The folding step on which a truck's rider stands is a flat 4 mm steel pan, 470 mm wide and 450 long, with rear corners of R60, and it needs a border that stiffens its two sides and its rear. Two carrying arms run under the pan, with their outer faces 106 mm off the centre line; they reach 28 mm below the pan at the hinge and end 3 mm short of its rear edge. A 120 kg rider may put a heel right on the side edge, 129 mm outside an arm. Folded up, the step is the truck's rearmost point, so stay within 32 mm of the pan's underside. Hands lift the step by this border. 300 a year.

A strip on edge stiffens the pan with little weight. At 3 x 29 mm its second moment is 6,100 mm⁴, against 530 for a 100 mm wide band of the 4 mm pan, so it spreads a heel's load along the edge instead of letting the sheet dip.

The 29 mm depth covers the arms from the side and adds only 1 mm to the folded truck. The 3 mm thickness fills the gap that the arms leave at the rear.

The strip is laser cut from S235, about 1.3 m long, and rolled round the two R60 corners. One piece then runs along both sides and the rear, with no joint at the corners, and is welded under the pan, flush with its edge. Its edges are broken by 0.3 mm, brushed by hand, because fingers take hold there. The lower corner at each front end is rounded to R10 in the laser cutting, and brushed like the rest. With the step folded, both corners stand at the truck's rear, 240 mm above the floor, where a square one, with its sharp 3 mm edge, could cut a shin.

The model, in build123d:

```python
"""Platform rim. The origin is on the step's hinge axis, at the centre line, with +x toward the truck and z up when the step is open: the pan's underside is at z = -37, its front edge at x = -25."""

import math
from build123d import *

Z = Vector(0, 0, 1)
EDGE_BREAK = 0.3  # brushed onto the laser-cut edges that a hand meets


def sin(degrees):
    return math.sin(math.radians(degrees))


def tan(degrees):
    return math.tan(math.radians(degrees))


def around(half):
    """A half outline in (x, y), completed across the centre line."""
    return [*half, *[(p[0], -p[1], *p[2:]) for p in reversed(half)]]


BAND_T = 3
HINGE = (-645, 215)
PLATFORM_Z, PLATFORM_X, PLATFORM_Y, PLATFORM_R, MAT_T, PAN_T, RIM_H = 190, (-670, -1120), 235, 60, 5, 4, 29
SENSING_T = 3
RIM_END_R = 10  # the lower corner of each front end, which stands at shin height when the step is folded
PAN_Z = PLATFORM_Z - MAT_T - SENSING_T - PAN_T - HINGE[1]


def path(points, closed=False):
    """Lines through (x, y) or (x, y, corner radius)."""
    spots, stops = [Vector(p[0], p[1]) for p in points], []
    for k, here in enumerate(spots):
        if len(points[k]) < 3:
            stops.append((here, None, here))
            continue
        back, ahead = (spots[k - 1] - here).normalized(), (spots[(k + 1) % len(spots)] - here).normalized()
        half, r = back.get_angle(ahead) / 2, points[k][2]
        stops.append((here + back * (r / tan(half)), here + (back + ahead).normalized() * (r / sin(half) - r), here + ahead * (r / tan(half))))
    edges = []
    for k, (start, middle, end) in enumerate(stops):
        if middle is not None:
            edges.append(Edge.make_three_point_arc(start, middle, end))
        if (closed or k + 1 < len(stops)) and (end - stops[(k + 1) % len(stops)][0]).length > 1e-6:
            edges.append(Edge.make_line(end, stops[(k + 1) % len(stops)][0]))
    return Wire(edges)


def outline(points):
    """A face inside corners (x, y) or (x, y, radius)."""
    area = sum(a[0] * b[1] - b[0] * a[1] for a, b in zip(points, [*points[1:], points[0]]))
    return Face(path(points if area > 0 else points[::-1], closed=True))


def shifted(points, by, closed=False):
    """The corners moved to the left of their direction of travel; radii follow."""
    spots, out = [Vector(p[0], p[1]) for p in points], []
    for k, here in enumerate(spots):
        before = (here - spots[k - 1]).normalized() if k or closed else None
        after = (spots[(k + 1) % len(spots)] - here).normalized() if k + 1 < len(spots) or closed else before
        before = after if before is None else before
        moved = here + Z.cross(before + after) * (by / (1 + before.dot(after)))
        out.append((moved.X, moved.Y, *[r - math.copysign(1, before.cross(after).Z) * by for r in points[k][2:]]))
    return out


def band(points, thickness):
    """The section of a bent strip that lies to the left of a line."""
    return outline([*points, *reversed(shifted(points, thickness))])


def sharp_edges(part, hollow):
    """The edges at which two faces meet in a hollow angle, or in a ridge."""
    normals = {}
    for face in part.faces():
        for edge in face.edges():
            normals.setdefault(edge, []).append(face.normal_at(edge @ 0.5))
    return [edge for edge, ways in normals.items() if ways[0].get_angle(ways[-1]) > 25 and part.is_inside(edge @ 0.5 + (ways[0] - ways[-1]).normalized() * 0.2) == hollow]


def break_edges(part, thickness, size):
    """Chamfers the outline and the windows of a cut sheet, on both faces."""
    if size:
        chamfer([edge for edge in sharp_edges(part, hollow=False) if not edge.is_closed and abs(edge.length - thickness) > 0.01], size)


PAN_X = [x - HINGE[0] for x in PLATFORM_X]
PLATFORM_LINE = around([(PAN_X[0], PLATFORM_Y), (PAN_X[1], PLATFORM_Y, PLATFORM_R)])
edge = EDGE_BREAK

with BuildPart() as p:
    with BuildSketch(Plane.XY.offset(PAN_Z)):
        add(band(PLATFORM_LINE, BAND_T))
    extrude(amount=-RIM_H)
    fillet(p.edges().group_by(Axis.X)[-1].group_by(Axis.Z)[0], RIM_END_R)
    break_edges(p.part, BAND_T, edge)

result = p.part
```
